- Stops a robot's upper arm at both ends of its swing if the drive runs away.
- Datum: the shoulder axis and the machined wall face square to it. The centre line runs out from the axis.
- Wall: ductile iron, 320 MPa yield, solid 46 mm deep over 56 × 126 mm, centred 125 mm out; the long side lies across the centre line.
- Arm: a sector of 102 mm radius turns 5 to 30 mm above the wall. Its radial ends must stop 23° either side of the centre line. The arm's body passes 30 mm above the wall. Its hub and the reducer's case take up the space within 79 mm of the axis.
- Two bought buffers, 20 mm across and 20 mm high with M6 studs, take the first contact 92 mm from the axis.
- Blow: 100 kN, square to the sector's end.
- Oil mist; 600 a year.

Friction cannot hold 100 kN: three M12 screws at about 70 kN each give 3 × 70 × 0.15 = 32 kN. So the wall has to take the blow in direct contact. The block has a 29.9 × 95.9 mm foot sunk 14 mm into a milled pocket, and three M12 screws only keep it from tipping.

Some 92 kN runs along the foot and presses on 18.9 × 13.5 mm of flat wall, 360 MPa. The iron may bruise there, but it is confined by solid metal.

A tapered nose reaches into the sector's path. Each flank is parallel to the sector end that meets it and has a tapped M6 hole for a buffer. At its 50 mm wide root the nose sees at most 100 kN × 18 mm / (25.7×50²/6 mm³) ≈ 170 MPa, which C45 takes. The foot starts 110 mm out, 8 mm clear of the sector, and the top stands 26 mm above the wall, 4 mm under the arm. The form is prismatic, so it is milled from flat bar.

CAD program (OpenSCAD, mm):

```openscad
// J2 stop. x runs out from the shoulder axis along the centre line; z is up from the pocket's floor, 14 below the wall's face.

$fn = 96;
eps = 0.01;

TENON_PLAY = 0.1;       // a stop block's tenon under its pocket
MORTISE_R = 5;          // the pocket's corners
J2_STOP_HALF = 23;
J2_STOP_NOSE = 81;
J2_STOP_T = 26;
J2_STOP_R = 125;
J2_STOP_FOOT = [30, 96, 14];    // its foot is sunk in a pocket, under three screws
J2_STOP_PITCH = 34;
SECTOR_R = 102;
STOP_BUFFER = [20, 20, 6];

PITCH = 1;              // M6
TAP_DRILL = 5;
CLEAR = 13.5;           // M12
HEAD = 18;
HEAD_SUNK = 13;
POINT = 0.3;            // height of a drill's point, in diameters

TENON_GAP = 0.3;        // under what overhangs the pocket
sunk = J2_STOP_FOOT[2];
height = sunk + J2_STOP_T;


function oblong(w, h, r, x = 0, y = 0) =
    [for (c = [[1, 1], [-1, 1], [-1, -1], [1, -1]]) [x + c[0] * w / 2, y + c[1] * h / 2, r]];

function tenon(radius, size) =
    oblong(size[0] - TENON_PLAY, size[1] - TENON_PLAY, MORTISE_R + 0.5, radius);

// The point that lies a gap before a radial face, square to it.
function short_of(radius, angle, gap) =
    [radius * cos(angle) + gap * sin(angle), radius * sin(angle) - gap * cos(angle)];

function xy(p) = [p[0], p[1]];
function unit(v) = v / norm(v);
function turn(v, a) = [v[0] * cos(a) - v[1] * sin(a), v[0] * sin(a) + v[1] * cos(a)];

// Counterclockwise corners (x, y, radius), each drawn as an arc.
function rounded(points, steps = $fn / 8) =
    let (n = len(points))
    [for (i = [0 : n - 1])
        let (
            at = xy(points[i]),
            r = points[i][2],
            a = unit(xy(points[(i + n - 1) % n]) - at),
            b = unit(xy(points[(i + 1) % n]) - at),
            half = acos(a * b) / 2,
            inward = unit(a + b),
            centre = at + inward * r / sin(half),
            sweep = sign(cross(b, a)) * (90 - half)
        )
        for (k = [-steps : steps]) centre - r * turn(inward, sweep * k / steps)];


foot = tenon(J2_STOP_R, J2_STOP_FOOT);

// A foot outside the sector's path, and a nose in it.
function j2_stop_outline() =
    let (
        nose = short_of(J2_STOP_NOSE, J2_STOP_HALF, STOP_BUFFER[1]),
        outer = foot[0],
        inner = foot[1],
        half = [
            [nose[0], nose[1], 1],
            [inner[0], nose[1] + (inner[0] - nose[0]) * tan(J2_STOP_HALF), 5.5],
            inner,
            outer
        ]
    )
    concat([for (p = half) [p[0], -p[1], p[2]]], [for (i = [3 : -1 : 0]) half[i]]);


module screw_holes() {
    for (k = [-1 : 1])
        translate([J2_STOP_R, k * J2_STOP_PITCH, 0]) {
            translate([0, 0, -eps])
                cylinder(d = CLEAR, h = height + 2 * eps);
            translate([0, 0, height - HEAD_SUNK])
                cylinder(d = HEAD + 1, h = HEAD_SUNK + eps);
        }
}

module tapped(m, depth) {
    drilled = depth + 2 * PITCH;
    core = TAP_DRILL / 2;
    rotate_extrude()
        polygon([
            [0, eps], [0, -drilled - POINT * TAP_DRILL], [core, -drilled],
            [core, -depth], [m / 2, -depth], [m / 2, eps]
        ]);
}

// The two ends of a stop block. Each is parallel to the radial face that meets it, at plus or minus the angle.
module buffer_holes() {
    seat = short_of(SECTOR_R - STOP_BUFFER[0] / 2, J2_STOP_HALF, STOP_BUFFER[1]);
    for (hand = [1, -1])
        translate([seat[0], hand * seat[1], height - STOP_BUFFER[0] / 2 - 1])
            rotate([0, 90, hand * (J2_STOP_HALF + 90)])
                tapped(STOP_BUFFER[2], STOP_BUFFER[2] + 1);
}


difference() {
    union() {
        translate([0, 0, sunk + TENON_GAP])
            linear_extrude(height - sunk - TENON_GAP)
                polygon(rounded(j2_stop_outline()));
        linear_extrude(sunk + TENON_GAP)
            polygon(rounded(foot));
    }
    screw_holes();
    buffer_holes();
}
```
